Chains in a chip conveyor are tensioned by two M8 studs, which push the head shaft's slides along the trough's walls. This part is the fixed abutment of a stud; there is one on each wall.
- Datum: the shaft's axis at mid travel, and the wall's outer face.
- The stud lies at the height of the axis, 15 mm off the wall. A nut 13 mm across flats and 6.8 mm thick bears on each side of the abutment.
- Two guide bars, 12 mm thick and 20 mm high, start 126.3 mm from the axis, with their middles 98.9 mm above and 48.1 mm below it. The part ties their ends together.
- With the slide right in, its own nut comes within 119.1 mm of that axis. With it right out, the stud's tail end is at 156.3 mm.
- A jam pushes with up to 1200 N towards the tail.
- Coolant splash outside the trough. 600 a year.

1200 N acts 15 mm away from a thin wall, so the abutment has to spread it. I make it a strip 167 mm high, welded to the wall against the ends of both guide bars, with an ear only where the stud passes.

It is laser-cut from 12 mm S235 plate and drilled 9 mm for the stud. The ear is 24 mm high and reaches 26 mm from the wall, past the nut's corners at 22.5 mm. Even if those 24 mm carried everything at the wall, the stress would be 1200 × 15/(24 × 12²/6) = 31 N/mm².

The face lies in line with the bars' ends. That leaves 0.4 mm between the two nuts with the slide right in. With it right out, 11 mm of stud still stands beyond the rear nut.

The shaft isn't midway between the bars, so the ear sits off centre. As the plate is flat, the same part is turned over for the other wall.

CAD program (OpenSCAD, mm):

```openscad
// Take up post. Joins the guide bars; the take-up stud passes through its ear.
// X runs out from the wall's outer face and Y up from the height of the shaft's axis.
// Z = 0 is the middle of the plate, 132.3 mm from that axis towards the tail.

$fn = 96;

CLEARANCE = [[4, 4.5], [5, 5.5], [6, 6.6], [8, 9]];
WIDTH = 230;
WALL = 3;
HALF = WIDTH / 2;
HEAD_FLOOR = 240;
PITCH = 25.4;
ROLLER = 15.88;
HEAD_TEETH = 10;
HEAD_R = PITCH / 2 / sin(180 / HEAD_TEETH);
RAIL = 6;
RIDE = ROLLER / 2 + 0.1;
LOW_RUN = WALL + RAIL + RIDE;
HEAD_Z = HEAD_FLOOR + LOW_RUN + HEAD_R;
BAR = 12;
BAR_HEIGHT = 20;
UPPER_BAR_Z = 397;
LOWER_BAR_Z = 250;
STUD_X = 130;
TAKE_UP_THREAD = 8;
EAR_REACH = 26;
EAR_HEIGHT = 24;
EAR_CORNER = 5;

low = LOWER_BAR_Z - BAR_HEIGHT / 2 - HEAD_Z;
high = UPPER_BAR_Z + BAR_HEIGHT / 2 - HEAD_Z;
eps = 0.01;

module ear() {
    offset(r = EAR_CORNER) offset(delta = -EAR_CORNER)
        translate([0, -EAR_HEIGHT / 2])
            square([EAR_REACH, EAR_HEIGHT]);
}

module outline() {
    // Fillets the inner corners where the ear meets the bar
    offset(r = -EAR_CORNER) offset(delta = EAR_CORNER)
        union() {
            translate([0, low])
                square([BAR, high - low]);
            ear();
        }
}

difference() {
    linear_extrude(height = BAR, center = true)
        outline();
    translate([STUD_X - HALF, 0, 0])
        cylinder(h = BAR + 2 * eps, d = lookup(TAKE_UP_THREAD, CLEARANCE), center = true);
}
```
